The part is the small half of a compound gear, second in a servo's train. A thin wheel pressed on it drives it, and it drives the next wheel. Heights are from its lower end.

- It turns freely on a fixed 2 mm hardened pin, which enters from below. Its lower end runs on a bronze flange.
- Pressed wheel: 0.9 mm thick, at the lower end. Its broached bore takes tooth-shaped ends 3.7 mm across and closes the pinion's bore by about 0.01 mm.
- Next wheel: 46 teeth, module 0.3, 20°, profile shift -0.28, at 8.6 mm centres, with teeth from 1.2 to 2.4 mm. Reduction 46:11.
- Another gear starts at 2.65 mm.
- 0.07 N·m at stall; up to 8,060 rpm; greased.
- 5,000 a year.

Eleven teeth at module 0.3 give the ratio. A shift of +0.45 keeps them from being undercut and closes the mesh at 8.6 mm. The tooth force is about 70/1.66 = 42 N.

The pinion is hobbed over its full 2.6 mm. Then the teeth of the lowest 0.9 mm are turned down to 3.7 mm stubs, which key into the wheel. The torque passes through teeth and not through friction alone. A 0.15 mm chamfer leads the stubs in.

The wall is the tight spot: root 2.82 mm, bore 2.04 mm, so 0.39 mm is left. I use 16MnCr5 with a thin case, which leaves a tough core between hard flanks and a hard bore. A bore this small is broached to size before hardening. Its 0.04 mm of play allows for the quench and for the wheel's squeeze.

CAD program (CadQuery, mm):

```python
"""Pinion A."""

from math import acos, cos, degrees, pi, radians, sin, tan
import cadquery as cq

EDGE_BREAK = 0.15
FINE_BREAK = 0.1
BACKLASH = 0.01
FIRST_BACKLASH = 0.05


class Gear:
    def __init__(self, module, teeth, shift, face, thinning=BACKLASH):
        self.module = module
        self.teeth = teeth
        self.shift = shift
        self.face = face
        self.thinning = thinning


PRESSURE_ANGLE = 20
WHEEL_A = Gear(0.3, 47, -0.23, 0.9, FIRST_BACKLASH)
PINION_A = Gear(0.3, 11, 0.45, 2.6)
PRESS = 0.02
RUN = 0.03
GEAR_PLAY = RUN + PRESS / 2  # a pinion's bore closes when its wheel is pressed on, and still runs free
MIDDLE_PIN_D = 2
STUB_A = 3.7


def tip_d(gear):
    return gear.module * (gear.teeth + 2 + 2 * gear.shift)


def root_d(gear):
    return gear.module * (gear.teeth - 2.5 + 2 * gear.shift)


def base_d(gear):
    return gear.module * gear.teeth * cos(radians(PRESSURE_ANGLE))


def half_tooth(gear, d):
    """Half the angle that an involute tooth spans at diameter d."""
    pressure, there = radians(PRESSURE_ANGLE), acos(min(1, base_d(gear) / d))
    on_pitch = (pi / 2 + 2 * gear.shift * tan(pressure) - gear.thinning / gear.module) / gear.teeth
    return degrees(on_pitch + tan(pressure) - pressure - tan(there) + there)


def polar(d, angle):
    return d / 2 * cos(radians(angle)), d / 2 * sin(radians(angle))


def gear_outline(gear):
    """Involute teeth, one of them on +X."""
    inner, outer, step = root_d(gear), tip_d(gear), 360 / gear.teeth
    start = max(inner, base_d(gear))
    middle = (start + outer) / 2
    foot, waist, top = (half_tooth(gear, d) for d in (start, middle, outer))
    outline = cq.Workplane("XY").moveTo(*polar(inner, -foot))
    for at in (k * step for k in range(gear.teeth)):
        if start > inner:
            outline = outline.lineTo(*polar(start, at - foot))
        outline = (
            outline.threePointArc(polar(middle, at - waist), polar(outer, at - top))
            .threePointArc(polar(outer, at), polar(outer, at + top))
            .threePointArc(polar(middle, at + waist), polar(start, at + foot))
        )
        if start > inner:
            outline = outline.lineTo(*polar(inner, at + foot))
        outline = outline.threePointArc(polar(inner, at + step / 2), polar(inner, at + step - foot))
    return outline.close()


gear = PINION_A
pin_d = MIDDLE_PIN_D
stub = STUB_A
stub_l = WHEEL_A.face

# A bore this small can't be ground or honed here, so it is broached to size before its thin case
bore = pin_d + GEAR_PLAY
turned_off = [(stub / 2 - EDGE_BREAK, 0), (stub / 2, EDGE_BREAK), (stub / 2, stub_l), (tip_d(gear), stub_l), (tip_d(gear), 0)]
pinion = (
    gear_outline(gear)
    .extrude(gear.face)
    .faces("<Z")
    .workplane(origin=(0, 0, 0))
    .cskHole(bore, bore + 2 * FINE_BREAK, 90)
    .cut(cq.Workplane("XZ").polyline(turned_off).close().revolve(360, (0, 0), (0, 1)))
)

result = pinion
```
